Needed 120,000 times a year, this is the body of a robotic mower's driven wheel, which carries 36 N, 110 N in knocks, and up to 6 N·m, in wet grass and mud. All axial sizes run outward from the shaft's shoulder, in mm: the 12 mm shaft has two flats, 10 apart, up to 15.8, and then an M10 thread for a nut and a 20 mm washer; a fixed bearing barrel of radius 17 ends at −2. A soft tread, 112 in outer radius, will be moulded on from −20 to 26 with its seat at radius 99, and a hub cap of radius 89 stands at 23.5, with an inward bead of radius 85.8 about 2 above its foot that must hold without screws.

Torque enters at two small flats and leaves at a wide rim, so I mould the wheel in PA6-GF30, which is stiff, and strong enough at the flats.

- The hub is 16 mm long. At 6 N·m the flats' edges see about 52 MPa, below the 100 MPa or so that the moist material bears. The nut squeezes the hub by 0.2 mm before its washer meets steel, which takes up the play.
- A 3.5 mm web joins hub and rim, with twelve ribs and a ring behind it. The ribs stop 3 mm short of the bearing barrel.
- Twelve pockets in the rim's face key the tread.
- Six hooks reach radius 86.5 and hold the cap's bead by 0.7 mm. A window under each lets a pin of the mould form the barb without a slide.

The model, in CadQuery:

```python
"""Drive wheel. z runs outward along the axle from the mower's middle; the shaft's shoulder lies at z = 164."""

import math
import cadquery as cq


def tan(degrees):
    return math.tan(math.radians(degrees))


WALL = 3.5
SHUT_OFF = 3.2  # the lean of edges along which a mould's halves shut
TREAD_IN = 144
RIM_R, WEB_OUT, HUB_IN = 99, 180, 164
CAP_FOOT = 187.5
CAP_OUT = 200
HOOK_R, HOOK_BARB = 85.6, 0.9
SHAFT_D = 12
SHAFT_FLATS = 10


def drafted(x, length, width, wide, narrow, grow=0, draft=1):
    """A prism that has the outline at the height wide, and shrinks by its draft toward the height narrow."""
    shrunk = grow - abs(narrow - wide) * tan(draft)
    return (
        cq.Workplane("XY", origin=(x, 0, wide))
        .rect(length + 2 * grow, width + 2 * grow)
        .workplane(offset=narrow - wide)
        .rect(length + 2 * shrunk, width + 2 * shrunk)
        .loft(ruled=True)
    )


def rib(r0, r1, root, tip, thickness=1.6):
    """A drafted rib along x from r0 to r1, of that thickness at its tip."""
    return drafted((r0 + r1) / 2, r1 - r0, thickness, root, tip, abs(tip - root) * tan(0.6), 0.6)


def section(corners):
    """A closed outline in the XZ plane, from corners (x, z)."""
    return cq.Workplane("XZ").polyline(corners).close()


def turned(body, angle):
    return body.rotate((0, 0, 0), (0, 0, 1), angle)


web, lip = WEB_OUT - WALL, CAP_FOOT - WALL
hook_sides = drafted(HOOK_R, 12, 6.6, web - 1, CAP_OUT, 0, SHUT_OFF)

# holds the hub cap's bead
hook = (
    section([
        (HOOK_R - 2, web + 1), (HOOK_R - 0.25, web + 1), (HOOK_R - 0.1, CAP_FOOT + 2.1),
        (HOOK_R + HOOK_BARB, CAP_FOOT + 3.1), (HOOK_R + HOOK_BARB - 0.1, CAP_FOOT + 3.5),
        (HOOK_R - 0.6, CAP_FOOT + 5.5), (HOOK_R - 1.7, CAP_FOOT + 5.5),
    ])
    .extrude(4, both=True)
    .intersect(hook_sides)
)

wheel = section([
    (0, HUB_IN), (9.3, HUB_IN), (9.5, web), (90.3, web), (90.45, lip), (RIM_R - 3.8, lip),
    (RIM_R - 3.2, TREAD_IN), (RIM_R, TREAD_IN), (RIM_R - 0.5, CAP_FOOT),
    (87.6, CAP_FOOT), (87.5, WEB_OUT), (0, WEB_OUT),
]).revolve(360, (0, 0), (0, 1))
ring_in, ring_out = HUB_IN + 4, web + 1
ring = section([
    (50 + (web + 2 - ring_in) * tan(0.6), ring_in), (52, ring_in),
    (52 + (ring_out - ring_in) * tan(0.6), ring_out), (50 + (web + 2 - ring_out) * tan(0.6), ring_out),
]).revolve(360, (0, 0), (0, 1))
wheel = turned(wheel.union(ring), 15)

web_rib = rib(8.5, RIM_R - 2, web + 1, HUB_IN + 1, 2)
lip_rib = rib(89.5, RIM_R - 2, lip + 1, web, 2.3)
for a in range(15, 360, 30):
    wheel = wheel.union(turned(web_rib, a))
for a in range(15, 360, 30):
    wheel = wheel.union(turned(lip_rib, a))

# the window under a hook's barb
window = hook_sides.intersect(drafted(HOOK_R + 1, 2.8, 12, web - 1, CAP_FOOT + 1, 0, 0.6))
for a in range(0, 360, 60):
    wheel = wheel.cut(turned(window, a))
for a in range(0, 360, 60):
    wheel = wheel.union(turned(hook, a))

shaft = (
    cq.Workplane("XY", origin=(0, 0, HUB_IN - 1))
    .circle((SHAFT_D + 0.1) / 2)
    .extrude(WEB_OUT - HUB_IN + 2)
    .intersect(cq.Workplane("XY").box(2 * SHAFT_D, SHAFT_FLATS + 0.1, 600))
)
wheel = wheel.cut(shaft)

# pockets that key the tread
pockets = (
    cq.Workplane("XY", origin=(0, 0, CAP_FOOT))
    .polarArray(93.5, 0, 360, 12)
    .circle(2)
    .extrude(-1.5)
)
wheel = wheel.cut(pockets)

result = wheel
```
